In a robot's wrist two small belt drives run at 1:1, and all four wheels are to be the same: 4,000 a year. The belt is HTD 5M, 9 mm wide, and the space allows 20 teeth. Each wheel sits on a 10 mm shaft with a 3 mm key, against a shoulder 13 mm across or more; the shaft runs on 12 mm past that shoulder. Measured from the shoulder, the belt lies from 3 to 12 mm. A fixed plate comes to within 0.5 mm of the shoulder's plane. On the outer end a 35 mm disc is drawn up against the wheel and guides the belt on that side. Torque peaks at 1.6 N m, at a little over 4,000 a minute, in a dry room.

The wheel starts and stops all day, so it should be light. It is turned from 6061-T6, and its grooves are milled.

Twenty teeth at 5 mm pitch give a pitch diameter of 31.83 mm and 30.69 mm over the teeth. The toothed part is 10 mm wide, from 2.5 to 12.5 mm, so the belt has 0.5 mm at each side.

Only the inner side has a flange, 35 mm across and 1.5 mm thick; the disc on the shaft's end is the other one. That leaves the grooves open at one end for the cutter. The wheel is 12.5 mm long, half a millimetre more than the shaft, so the disc clamps the wheel and not the shaft's end.

A boss 16 mm across and 1 mm high rests on the shoulder and holds the flange 1.5 mm off the fixed plate. The keyway is 3 mm wide and 1.4 mm deep.

The part in CadQuery (millimetres):

```python
"""Wrist pulley."""

import math
import cadquery as cq

KEY_W, KEY_DEPTH = 3, 1.4  # DIN 6885 by shaft: width, depth in the hub
BELT_PITCH = 5
WRIST_TEETH = 20
WRIST_SHAFT = 10
GROOVE_R, GROOVE_DEPTH, GROOVE_MOUTH, TIP_R, TOOTHED_W = 1.6, 2.2, 4.3, 0.5, 10
HUB_D, HUB_END = 16, 1
FLANGE_D, FLANGE_END = 35, 2.5
LENGTH = FLANGE_END + TOOTHED_W
LEAD = 0.3


def polar(radius, angle):
    return radius * math.cos(math.radians(angle)), radius * math.sin(math.radians(angle))


def pulley_d(teeth):
    """Over the teeth: the pitch diameter less twice the belt's pitch line offset."""
    return round(teeth * BELT_PITCH / math.pi - 1.14, 2)


def groove(teeth, angle=0):
    """The three arcs (start, middle, end) of one groove: a rounded tip, the root, a rounded tip. The flanks open between them."""
    outside = pulley_d(teeth) / 2
    tip, root = outside - TIP_R, outside - GROOVE_DEPTH + GROOVE_R
    half = math.degrees(math.asin(GROOVE_MOUTH / 2 / tip))
    x, y = polar(tip, half)
    # direction of the flank's normal
    flank = math.degrees(math.atan2(y, root - x) - math.acos((TIP_R + GROOVE_R) / math.hypot(root - x, y)))
    land = 180 / teeth

    def arc(distance, at, radius, start, end):
        cx, cy = polar(distance, angle + at)
        offsets = [polar(radius, angle + a) for a in (start, (start + end) / 2, end)]
        return [(cx + u, cy + v) for u, v in offsets]

    return [
        arc(tip, -half, TIP_R, -land, flank),
        arc(root, 0, -GROOVE_R, flank, -flank),
        arc(tip, half, TIP_R, -flank, land),
    ]


def spun(points):
    """A profile of (diameter, height), revolved about Z."""
    return (
        cq.Workplane("XZ")
        .polyline([(d / 2, z) for d, z in points])
        .close()
        .revolve(360, (0, 0, 0), (0, 1, 0))
    )


def toothed(teeth):
    arcs = [arc for k in range(teeth) for arc in groove(teeth, 360 * k / teeth)]
    outline = cq.Workplane("XY", origin=(0, 0, FLANGE_END)).moveTo(*arcs[-1][2])
    for start, middle, end in arcs:
        outline = outline.lineTo(*start).threePointArc(middle, end)
    return outline.close().extrude(TOOTHED_W)


flange = spun([
    (0, 0),
    (HUB_D - 2 * LEAD, 0),
    (HUB_D, LEAD),
    (HUB_D, HUB_END),
    (FLANGE_D - 2 * LEAD, HUB_END),
    (FLANGE_D, HUB_END + LEAD),
    (FLANGE_D, FLANGE_END - LEAD),
    (FLANGE_D - 2 * LEAD, FLANGE_END),
    (0, FLANGE_END),
])

# lead-in for the belt
d = pulley_d(WRIST_TEETH)
lead_in = spun([(d - 2 * LEAD, LENGTH), (d + 2, LENGTH - LEAD - 1), (d + 2, LENGTH)])

bore = spun([
    (0, 0),
    (WRIST_SHAFT + 2 * LEAD, 0),
    (WRIST_SHAFT, LEAD),
    (WRIST_SHAFT, LENGTH - LEAD),
    (WRIST_SHAFT + 2 * LEAD, LENGTH),
    (0, LENGTH),
])

# A hub's keyway on +x
keyway = cq.Workplane("XY").box(WRIST_SHAFT / 2 + KEY_DEPTH, KEY_W, LENGTH, centered=(False, True, False))

result = flange.union(toothed(WRIST_TEETH)).cut(lead_in).cut(bore).cut(keyway)
```
